Dust, metal chips and splashed water must stay out of a control box when its door is latched. The seal is yours. It is fixed to the door's flat inner face.

The box meets it with a steel rim, 1.5 mm thick, whose centre line is a rectangle of 345.5 x 198.5 mm, centred on the door. Shut, the door's inner face stands 3.5 mm from the rim's edge. A quarter-turn latch pulls it there by hand.

Devices on the door fill the area up to 160 mm either side of the centre and 88 mm above and below it. A thin lug above them reaches 92.2 mm. Outside, the hinge and the door's folded edges leave room up to 185 mm and 118 mm. The door may hang a few millimetres off. One per cart, 60 a year.

A hand latch can't squeeze a hard seal, so this is soft foam. Its cells must be closed: open ones, pressed this lightly, soak up water and let it through. At 5 mm thick it is pressed down to 3.5 mm, or by 30%.

The ring is 12 mm wide and centred on the rim. That leaves just over 5 mm of foam on either side of the 1.5 mm edge, so the seal still meets a door that hangs slightly off. Its outside is 357.5 x 210.5 mm and its inside 333.5 x 186.5 mm, which clears the devices by at least 5 mm and the lug by 1 mm.

Strips butted at the corners would need less foam but leave four joints that can leak. I cut the ring in one piece from sheet, by laser, so 60 a year need no die. Corners are rounded at 6 mm outside and 3 mm inside, and it is glued to the door.

CAD program (CadQuery, mm):

```python
"""Door gasket."""

import cadquery as cq

SHEET_T = 1.5
DOOR_H = 245
WASHER_T = 1                                        # under the door, on the upper hinge lug
BOX_W = 387
BOX_H = DOOR_H - 2 * (SHEET_T + WASHER_T)
BOX_LIP = 20
GASKET_T = 5
GASKET_W = 12
RIM_X, RIM_Y = (BOX_W - SHEET_T) / 2 - BOX_LIP, (BOX_H - SHEET_T) / 2 - BOX_LIP

opening = (
    cq.Workplane("XY")
    .rect(2 * RIM_X - GASKET_W, 2 * RIM_Y - GASKET_W)
    .extrude(GASKET_T)
    .edges("|Z")
    .fillet(3)
)

gasket = (
    cq.Workplane("XY")
    .rect(2 * RIM_X + GASKET_W, 2 * RIM_Y + GASKET_W)
    .extrude(GASKET_T)
    .edges("|Z")
    .fillet(6)
    .cut(opening)
)

result = gasket
```
